The last piece of a robot arm: customers bolt their tools to it, and change them every week.

- Tool side: ISO 9409-1-31.5-4-M5, so four M5 on a 31.5 mm circle at 45 degrees, a 5 H7 dowel hole on the same circle at 0 degrees, a 20 H7 recess and a 40 h8 rim.
- Arm side: the output face of a reducer with a 20 mm recess, 2.5 mm deep. Six M3 threads on a 31.5 mm circle at 75, 105, 165, 195, 255 and 285 degrees.
- Tool face 10 mm from the reducer's face.
- A slip ring may be clamped on the rim by set screws.
- Load: 7 kg with its centre 80 mm out and 80 mm aside; 23 N m peak torque.
- Factory air, bare hands, 1,000 a year.

Both bolt patterns share one 31.5 mm circle, so the holes have to interleave. The six M3 heads sink 4 mm into the tool face, 30 degrees from the nearest M5, which leaves about 2.6 mm of metal between them. At 0 degrees the dowel has its gap to itself.

Weekly tool changes wear threads, so I choose 42CrMo4 over aluminium and run the M5 threads through the full 10 mm, twice their diameter. Nickel plating keeps rust off a face that can't be painted.

The disc is turned from bar, and the holes are made on the mill. A 2 mm pilot centres it in the reducer, and the tool's recess is 5 mm deep, so 7 mm of solid metal stays between the two.

The peak torque puts 23 / 0.01575 / 6 = 243 N on each M3. At a friction of 0.15 that asks for 1.6 kN of preload, which a class 8.8 screw gives.

The model, in OpenSCAD:

```openscad
// Tool flange.

$fn = 96;

HAND = 80;
LEAD = 0.5;  // lead-in of bores and pilots
NOSE = 49;
CLEAR = 3.4;  // M3
PILOT = 2;  // depth of a locating pilot
J6_FACE = 21;
// ISO 9409-1-31.5-4-M5
FLANGE_D = 40;
FLANGE_PCD = 31.5;
FLANGE_RECESS = 20;
FLANGE_DOWEL = 5;
FLANGE_TOOL = 5;
FLANGE_T = HAND - NOSE - J6_FACE;
FLANGE_SCREWS = [75, 105, 165, 195, 255, 285];
FIT = 0.03;  // a pilot is this much under its H7 bore
eps = 0.01;

module polar(radius, degrees) {
    rotate([0, 0, degrees]) translate([radius, 0, 0]) children();
}

// A through hole from z = 0 up to height h.
module hole(d, h) {
    translate([0, 0, -eps]) cylinder(d = d, h = h + 2 * eps);
}

// A reamed through hole with a lead-in at the top.
module reamed(d, h) {
    hole(d, h);
    translate([0, 0, h - LEAD])
        cylinder(r1 = d / 2, r2 = d / 2 + LEAD + eps, h = LEAD + eps);
}

// A pilot under z = 0 for an H7 bore of diameter d.
function pilot(d, length, lead = LEAD) =
    let (r = (d - FIT) / 2)
    [[r - lead, -length], [r, lead - length], [r, 0]];

module tool_flange_profile() {
    r = (FLANGE_D - FIT) / 2;
    recess = FLANGE_RECESS / 2;
    polygon(concat(
        pilot(FLANGE_RECESS, PILOT),
        [[r, 0], [r, FLANGE_T - LEAD], [r - LEAD, FLANGE_T]],
        [[recess + LEAD, FLANGE_T], [recess, FLANGE_T - LEAD],
         [recess, FLANGE_T - 5], [0, FLANGE_T - 5], [0, -PILOT]]
    ));
}

module tool_flange_cuts() {
    for (angle = FLANGE_SCREWS) polar(FLANGE_PCD / 2, angle) {
        // screw heads
        translate([0, 0, FLANGE_T - 4]) cylinder(d = 6, h = 4 + eps);
        // screws
        hole(CLEAR, FLANGE_T - 3);
    }
    // tool
    for (k = [0 : 3]) polar(FLANGE_PCD / 2, 45 + 90 * k)
        hole(FLANGE_TOOL, FLANGE_T);
    // dowel
    polar(FLANGE_PCD / 2, 0) reamed(FLANGE_DOWEL, FLANGE_T);
}

difference() {
    rotate_extrude() tool_flange_profile();
    tool_flange_cuts();
}
```
